A robot thumb swings through 90° on a fixed 4 mm pin. This wheel drives it; 150 are made a year. Measure from the pin's axis and from the underside of the thumb's aluminium carrier.

- The wheel hangs under the carrier, which offers a reamed 6 mm bore 4 mm deep, a pressed-in 2.5 mm dowel at (0, -5.3) that stands out 3 mm, and two M1.6 threads at (±2.3, 4.8).
- A fixed jaw lies 4.2 mm below the carrier's underside.
- The lower bearing of the swing sits in the wheel: a bush for a 6 mm H7 seat, 1.4 mm long, with a flange 0.6 mm thick that runs next to the jaw.
- The driving pinion has 16 teeth, module 0.5, 20°, shifted out by 0.2 of the module. It is 3 mm wide and 12 mm away, from 0.5 to 3.5 mm below the carrier's underside.
- The ratio is 2:1, and the greatest torque on the wheel 0.65 N m, in both directions. That peak lasts two seconds; 0.28 N m can be held.
- Greased, indoors.

A ratio of 2:1 gives 32 teeth. The centre distance of 12 mm is the standard one, so the wheel is shifted in by the 0.2 that the pinion is shifted out. The tip diameter comes to 16.8 mm.

The tooth force is 0.65 N m / 8 mm = 81 N. On 3 mm of shared width, with a form factor of about 0.34, the root sees 160 MPa. Tempered 42CrMo4 takes that easily and can still be hobbed. The flanks have less to spare: they see about 1070 MPa at the peak and 700 MPa at the 0.28 N m that can be held. The steel stands some 750 MPa for good, and about 1200 MPa for up to some 100,000 load cycles, so it holds 0.28 N m for good, but the peak is only sure for that many cycles. How many peaks the thumb will see is not given, and must be asked before the steel is settled. The blank is turned, drilled and then hobbed all round; a toothed sector would only add work.

The height is tight. I take 3.5 mm for the wheel, and the bush's flange uses 0.6 of the 0.7 mm that is left. A 5.98 mm spigot, 2.5 mm long, centres the wheel in the carrier. The dowel carries the torque, 0.65 N m / 5.3 mm = 123 N, so the two countersunk screws only hold the wheel up. The screw heads end about 0.45 mm inside the tooth roots. The bush's seat is 2 mm deep, with a 4.2 mm hole beyond it that clears the pin.

The part in FreeCAD (millimetres):

```python
"""Swing wheel. Under the swing carrier: centred by its spigot, driving through a dowel, with the lower bush in its bore. z = 0 is the wheel's lower face; the carrier's underside lies at z = 3.5."""

import math
import FreeCAD as App
import Part
from FreeCAD import Vector

GEAR_MODULE = 0.5
BACKLASH = 0.06
SEAT_D = 6
BUSH_WIDTH = 2
SLIP = 0.02
RUN = 0.04
WIDE_PIN_D = 4
SPUR_TEETH, SPUR_ANGLE, SPUR_SHIFT, SPUR_WIDTH = (16, 32), 20, 0.2, 3.5  # the pinion is shifted out, and the wheel in
WHEEL_SPIGOT = 2.5
WHEEL_SCREWS = [(-2.3, 4.8), (2.3, 4.8)]
WHEEL_DOWEL = (0, -5.3)
DOWELS = {"Swing pin": (4, 12), "Upper swing pin": (4, 8), "Foot dowel": (4, 10), "Flange dowel": (5, 8), "Wheel dowel": (2.5, 6)}
CLEAR = {1.6: 1.8, 2: 2.2, 3: 3.4, 5: 5.5}
HEADS = {("cap", 1.6): (3, 1.6), ("cap", 2): (3.8, 2), ("cap", 3): (5.5, 3), ("pan", 2): (4, 1.6), ("sunk", 1.6): (3, 0.96), ("sunk", 2): (3.8, 1.2),
         ("wafer", 1.6): (3.2, 0.5), ("wafer", 2): (4, 0.6), ("wide wafer", 1.6): (4, 0.5)}


def polar(radius, angle):
    return Vector(radius * math.cos(math.radians(angle)), radius * math.sin(math.radians(angle)), 0)


def sunk(at, d, depth):
    """A clearance hole for a countersunk screw."""
    r, head = CLEAR[d] / 2, HEADS["sunk", d][0] / 2
    cone = head - r
    sink = Part.makeCone(head, r, cone, Vector(*at, 0))
    return sink.fuse(Part.makeCylinder(r, depth - cone, Vector(*at, cone)))


def spur_outline(teeth, shift):
    """Involute teeth as a hob leaves them, a tooth toward +x."""
    pitch, angle = GEAR_MODULE * teeth / 2, math.radians(SPUR_ANGLE)
    base, tip, root = pitch * math.cos(angle), pitch + (shift + 1) * GEAR_MODULE, pitch + (shift - 1.25) * GEAR_MODULE

    def point(radius, side, tooth):
        roll = math.acos(min(base / radius, 1))
        half = (math.pi / 2 + 2 * shift * math.tan(angle)) / teeth - BACKLASH / 4 / pitch + math.tan(angle) - angle - math.tan(roll) + roll
        return polar(radius, 360 * tooth / teeth + side * math.degrees(half))

    def spline(points):
        curve = Part.BSplineCurve()
        curve.interpolate(points)
        return curve.toShape()

    radii = [root + GEAR_MODULE / 4 + 2 * GEAR_MODULE * k / 4 for k in range(5)]
    edges = []
    for k in range(teeth):
        edges += [spline([point(r, -1, k) for r in radii]),
                  Part.Arc(point(tip, -1, k), point(tip, 0, k), point(tip, 1, k)).toShape(),
                  spline([point(r, 1, k) for r in reversed(radii)]),
                  Part.Arc(point(radii[0], 1, k), point(root, 0, k + 0.5), point(radii[0], -1, k + 1)).toShape()]
    return Part.Face(Part.Wire(edges))


gear = spur_outline(SPUR_TEETH[1], -SPUR_SHIFT).extrude(Vector(0, 0, SPUR_WIDTH))
gear = gear.fuse(Part.makeCylinder((SEAT_D - SLIP) / 2, SPUR_WIDTH + WHEEL_SPIGOT)).removeSplitter()

holes = [
    Part.makeCylinder(SEAT_D / 2, BUSH_WIDTH),
    Part.makeCylinder((WIDE_PIN_D + 0.2) / 2, SPUR_WIDTH + WHEEL_SPIGOT),
    Part.makeCylinder((DOWELS["Wheel dowel"][0] + RUN) / 2, SPUR_WIDTH, Vector(*WHEEL_DOWEL, 0)),
    *[sunk(p, 1.6, SPUR_WIDTH) for p in WHEEL_SCREWS],
]
for hole in holes:
    gear = gear.cut(hole)

result = gear.removeSplitter()
Part.show(result)
```
